A thin steel band, 106 wide and 0.1 thick, seals a slot in a linear axis. The moving table lifts it, and this shoe, one at each end of the table, guides it down onto its magnets again at up to 600 mm/s.

Heights are from the machine bed, x from the centreline. The band lies on a deck at z 58, held by magnet strips centred at x ±51. It slopes down from the table's side. The shoe must guide it without ever pinching it on the deck.

It is fixed to the inside of a plastic cap's front wall, in a room 109 wide. Two 3 mm pegs stand out from that wall at x ±30, z 63.8, with 0.6 mm radii at their roots; their tails will be melted over the shoe. Dust and grease get in. Allow for 6,000 a year, replaceable with the cap.

Acetal slides well on polished steel and needs no oil. The section is constant, so I cut the shoe from extruded profile and drill it. At 6,000 a year that avoids a mould.

It is 104 mm long and so reaches past the middle of both magnet strips, yet fits the cap's room. It is 5 mm thick and stands from z 58.8 to 67.

The lower edge is 0.7 mm above the band when the band lies on the deck. The shoe therefore only steers it, and the magnets do the pulling. The edge towards the table, where the band comes down its slope, has a 2.5 mm radius so that it cannot scrape.

Two 3.2 mm holes take the pegs. On the wall's side they are countersunk to 4.2 mm, which clears the radii at the pegs' roots and lets the shoe lie flat.

The part in CadQuery (millimetres):

```python
"""Band shoe. Lays the band back on its magnets; y = 0 lies against the cap's wall."""

import cadquery as cq

DECK_Z = 58
BAND_T = 0.1  # full-hard strip, which is magnetic; it bends at under half its yield
SHOE_L, SHOE_T, SHOE_R, SHOE_Z1 = 104, 5, 2.5, 67
SHOE_GAP = 0.7  # so that it never pinches the band on the deck
SHOE_Z0 = DECK_Z + BAND_T + SHOE_GAP
PEG_X = 30
PEG_Z = 63.8
PEG_HOLE_D, PEG_SINK_D = 3.2, 4.2  # in the shoe, clear of the peg's root

shoe = (
    cq.Workplane("XY", origin=(0, -SHOE_T, SHOE_Z0))
    .box(SHOE_L, SHOE_T, SHOE_Z1 - SHOE_Z0, centered=(True, False, False))
    .edges("|X and >Z")
    .fillet(0.5)
    .edges("|X and >Y and <Z")
    .fillet(1)
    .edges("|X and <Y and <Z")
    .fillet(SHOE_R)
    .copyWorkplane(cq.Workplane("ZX"))
    .pushPoints([(PEG_Z, s * PEG_X) for s in (1, -1)])
    .cskHole(PEG_HOLE_D, PEG_SINK_D, 90)
)

result = shoe
```
